- Function: carry two plastic rollers, one on each side of a steel lever, that stop conveyor pallets.
- Datum: the lever's mid plane.
- The lever is forked here: two ribs with a 10 mm hole support the pin from 4 to 11.5 mm on each side.
- Each roller runs from 12.5 to 22.5 mm on a plain 10.05 mm bore. A loose steel washer, 18 mm across and 1 mm thick, covers its outer face.
- A skewed pallet can put the whole 3,000 N on one roller, centred 17.5 mm out.
- Rollers wear and are changed on the line, so they must come off without a press.
- The pallet's face is 60 mm wide; stay inside that.
- No grease, dry dust.
- Make 1,500 a year.

Each roller hangs outside the lever, so bending settles the strength. With 3,000 N acting 9.75 mm outside the middle of the nearer rib, the moment is at most 29 N m. A 9.96 mm pin then sees 29,000 / 97 = 300 MPa, which hardened C45 takes.

Hardening also suits the unlubricated rollers, which would pick up dust and wear a soft pin. The pin is ground without centres to one diameter from end to end and plated. That leaves about 0.1 mm of play in the rollers and lets the pin slide into the lever by hand.

Nothing is pressed or riveted. Shaft rings in two grooves, 9.6 mm on the floor and starting 23.6 mm from the middle, keep washers and rollers on with 0.6 mm to spare on each side. One ring off frees one roller. The pin is 54 mm long, which leaves a little over 2 mm beyond each groove and stays inside the pallet's 60 mm.

The model, in build123d:

```python
"""Roller pin."""

from build123d import *

RUN_FIT = 0.04  # off a shaft that runs or slides
END_PLAY = 0.1
EDGE = 0.5
AXLE_D, AXLE_L, AXLE_GROOVE_D = 10, 54, 9.6  # DIN 471 for 10
RING_GROOVE_W = 1.1
ROLLER_SPAN = 45
ROLLER_WASHER_T = 1
AXLE_RING_X = ROLLER_SPAN / 2 + END_PLAY + ROLLER_WASHER_T


def half_section(*points):
    """A face through (radius, z) points, to revolve about z."""
    with BuildSketch(Plane.XZ) as section:
        with BuildLine():
            Polyline(*points, close=True)
        make_face()
    return section.sketch


def band(inner_d, outer_d, z, width):
    """The half section of a ring or groove that starts at z."""
    return half_section((inner_d / 2, z), (outer_d / 2, z), (outer_d / 2, z + width), (inner_d / 2, z + width))


with BuildPart() as pin:
    Cylinder((AXLE_D - RUN_FIT) / 2, AXLE_L)
    chamfer(pin.edges().filter_by(GeomType.CIRCLE), EDGE)
    for z in (AXLE_RING_X, -AXLE_RING_X - RING_GROOVE_W):
        revolve(band(AXLE_GROOVE_D, AXLE_D, z, RING_GROOVE_W), Axis.Z, mode=Mode.SUBTRACT)

result = pin.part
```
